Job: press nail strips forward in an air nailer's magazine and stay back for loading. Positions (back, up) are from the magazine's front bolt, pusher forward.
- Magazine: 4 mm slot from −45.5 up to the heads' ledge at 31.5, crossing a box 26 mm wide, roof at 12, floor rising on each side from −17.6 at the slot to −13.6 at the wall. A 2.5 mm slit in the roof, 8.5 left of centre, leads outside. The roof over the heads is at 36 where it is lowest, and is missing from 180 to 403, where strips are loaded.
- Nails lean 32° from square; the last shank's rear is 7.9 ahead of the bolt, square to them.
- Spring drum: M4 screw at (58, −3), 11 N forward.
- Front stop: rubber cushion right of centre, rear face at 23.4, from −13.5 to 7. Once it is squeezed by 3.4 mm, the pusher must meet the steel nose, whose rear face is at 15, from 7 to 11.7 up.
- Let an 8 mm pin through at (18, 2).
- Rear stop: 10 mm sleeve at (490, 0.5), after 386 mm. A hook above the slit, rear face at 469.7, tip at 15.3, holds it 4 mm earlier.
- 4,000 a year.

The pusher has to work in the slot, the box and outside, so it is one piece of 2 mm DC01, laser cut, bent and case hardened against wear from the nails.

The main blade runs in the 4 mm slot, its front edge cut to the nails' 32°. A small hood reaches 1 mm over the last head, because the roof is missing where strips are loaded and the head could jump up.

At the box's roof the sheet turns sideways into a shelf, then up through the slit, ending in a thumb tab and a tooth for the hook. A heel bent out at the tail slides on the box's floor and keeps the tooth up.

Let go with an empty magazine, the pusher arrives with up to 11 × 0.386 = 4.2 J. A tab 16 mm high, bent out of a window in the blade, meets the rubber cushion squarely and spreads that blow. The same window lets the pin through.

The part in FreeCAD (millimetres):

```python
"""Pusher. An upright with thumb tab and tooth. The blade behind the nails, its hood that keeps the strip down, its heel that keeps the tooth up,
the tab that stops it on the cushion, and the shelf under the box's roof, whose front edge meets the nose when the cushion is fully squeezed."""

from math import atan2, cos, degrees, hypot, radians, sin, tan
import FreeCAD as App
import Part
from FreeCAD import Vector

CHANNEL = 7.8
PUSHER_STOP = 15
NAIL_D = 3.1
NAIL_HEAD = 7
NAIL_T = 1.4
NAIL_X = (NAIL_HEAD - CHANNEL) / 2  # the first nail's head stands against the channel's front wall
MAG_ANGLE = 32
MAG_X = 9
MAG_WALL = 2
MAG_BOTTOM = -47.5
BOX_TOP = 14
LEDGE = 31.5
ANCHOR = (18, 2)
LATCH_PIVOT = (490, 0.5)
ACCESS = 8.5
TRACK_W = -8.5
SHOULDER_D = 10
SHEET = 2
DRUM = (58, -3)
FEED = 386
OVERRUN = 0.6
HOOD, HOOD_GAP, HOOD_TOP = 1, 0.8, 35.5  # the pusher's hood over the last head
HEEL_V, HEEL_L, HEEL_W, HEEL_BEND = -14.1, 16, 9, 110  # the pusher's heel slides on the box's sloping floor
TAB_U, TAB_V, TAB_L, TAB_RELIEF = 24, (-13.5, 2.5), 6, 3  # the pusher's stop tab, bent out of a window that also passes the anchor pin
CRUSH = 3.4


def outline(*corners):
    """A face from (x, y) or (x, y, radius) corners."""
    points = [Vector(c[0], c[1], 0) for c in corners]
    pieces = []  # the start and end of each corner, and its arc
    for i, corner in enumerate(corners):
        point = points[i]
        if len(corner) == 2:
            pieces.append((point, point, None))
            continue
        radius = corner[2]
        back = (points[i - 1] - point).normalize()
        ahead = (points[(i + 1) % len(points)] - point).normalize()
        half = back.getAngle(ahead) / 2
        first = point + back * (radius / tan(half))
        last = point + ahead * (radius / tan(half))
        middle = point + (back + ahead).normalize() * (radius / sin(half) - radius)
        pieces.append((first, last, Part.Arc(first, middle, last).toShape()))
    edges = []
    for i, (first, last, arc) in enumerate(pieces):
        edges.append(Part.LineSegment(pieces[i - 1][1], first).toShape())
        if arc:
            edges.append(arc)
    return Part.Face(Part.Wire(edges))


def leaf(on, t, *corners):
    """A flat part of a sheet piece, standing on the plane of its underside."""
    solid = outline(*corners).extrude(Vector(0, 0, t))
    solid.Placement = on
    return solid


def flange(on, a, b, angle, t, r):
    """The bend along the edge a-b and the plane of the next leaf: x along the edge, y outward."""
    turn = degrees(atan2(b[1] - a[1], b[0] - a[0]))
    edge = on * App.Placement(Vector(a[0], a[1], 0), App.Rotation(Vector(0, 0, 1), turn))
    length, centre = hypot(b[0] - a[0], b[1] - a[1]), t + r if angle > 0 else -r
    section = Part.Face(Part.makePolygon([Vector(0, 0, 0), Vector(length, 0, 0), Vector(length, 0, t), Vector(0, 0, t), Vector(0, 0, 0)]))
    bend = section.revolve(Vector(0, 0, centre), Vector(angle, 0, 0), abs(angle))
    bend.Placement = edge
    end = edge * App.Placement(Vector(0, 0, 0), App.Rotation(Vector(1, 0, 0), angle), Vector(0, 0, centre))
    return bend, end


def drill(x, z, radius):
    """A round cutter through the blade."""
    return Part.makeCylinder(radius, t, Vector(x, t / 2, z), Vector(0, -1, 0))


def along(x, v):
    """The u at which the line v of the magazine crosses the upright x."""
    return (x - MAG_X) / cos(radians(MAG_ANGLE)) + v * tan(radians(MAG_ANGLE))


PUSHER_X = NAIL_X + NAIL_D / 2

t, r, shelf, floor = SHEET, 1, BOX_TOP - MAG_WALL - 0.3, MAG_BOTTOM + MAG_WALL + 0.3
top, start, end, jog, tail = shelf - t - r, 44, 95, -TRACK_W - t - 2 * r, LATCH_PIVOT[0] - SHOULDER_D / 2 - FEED
under = LEDGE + (NAIL_T + HOOD_GAP) * cos(radians(MAG_ANGLE))
hood = [(along(x, v), v) for x, v in ((PUSHER_X - HOOD, HOOD_TOP), (PUSHER_X - HOOD, under + HOOD * sin(radians(MAG_ANGLE))), (PUSHER_X, under))]

blade = App.Placement(Vector(0, t / 2, 0), App.Rotation(Vector(1, 0, 0), 90))
p = leaf(blade, t, *hood, (along(PUSHER_X, -26), -26, 1), (0, -40, 3), (0, floor, 1), (27, floor, 2), (27, -23, 4), (35, -23, 6), (45, -13, 6), (tail - HEEL_L, -13), (tail - HEEL_L, HEEL_V), (tail, HEEL_V),
         (tail, top - 2, 1), (end, top - 2), (end, top), (14, top, 1), (14, 24, 2), (19, 28, 2), (19, HOOD_TOP, 1))

(low, high), root, front = TAB_V, TAB_U + t + r, ANCHOR[0] - ACCESS / 2
window = leaf(blade, t, (front, low - TAB_RELIEF, 3), (root, low - TAB_RELIEF), (root, high + TAB_RELIEF), (ANCHOR[0], high + TAB_RELIEF), (front, ANCHOR[1]))
reliefs = [drill(root, v, TAB_RELIEF / 2) for v in (low - TAB_RELIEF / 2, high + TAB_RELIEF / 2)]
p = p.cut(window)
for relief in reliefs:
    p = p.cut(relief)

bend, tab = flange(blade, (root, low), (root, high), -90, t, r)
p = p.fuse(bend).fuse(leaf(tab, t, (0, 0), (high - low, 0), (high - low, TAB_L, 2), (0, TAB_L, 2)))

bend, heel = flange(blade, (tail, HEEL_V), (tail - HEEL_L, HEEL_V), -HEEL_BEND, t, r)
p = p.fuse(bend).fuse(leaf(heel, t, (0, 0), (HEEL_L, 0), (HEEL_L, HEEL_W, 3), (0, HEEL_W, 3)))

bend, roof = flange(blade, (20, top), (end, top), 90, t, r)
nose = PUSHER_STOP + OVERRUN + CRUSH - 20
p = p.fuse(bend).fuse(
    leaf(roof, t, (0, 0), (end - 20, 0), (end - 20, jog), (start - 20, jog), (start - 20, jog - 1.5), (start - 22, jog - 1.5), (start - 22, 10, 1), (nose, 10, 1), (nose, 0.5), (0, 0.5))
)

bend, upright = flange(roof, (start - 20, jog), (end - 20, jog), -90, t, r)
p = p.fuse(bend).fuse(
    leaf(upright, t, (0, 0), (end - start, 0), (end - start, 2), (45, 5.5), (44, 5.5), (44, 2), (29, 2, 1), (29, 4.5), (25, 19), (19, 19, 3), (0, 3, 2))
)

bend, thumb = flange(upright, (25, 19), (29, 4.5), 90, t, r)
wide = hypot(4, 14.5)
p = p.fuse(bend).fuse(leaf(thumb, t, (0, 0), (wide, 0), (wide, 11, 3), (-7, 13, 4), (-7, 3, 2)))

p = p.cut(drill(*DRUM, 2.1))
p = p.cut(drill(*ANCHOR, ACCESS / 2))

result = p.removeSplitter()
Part.show(result)
```
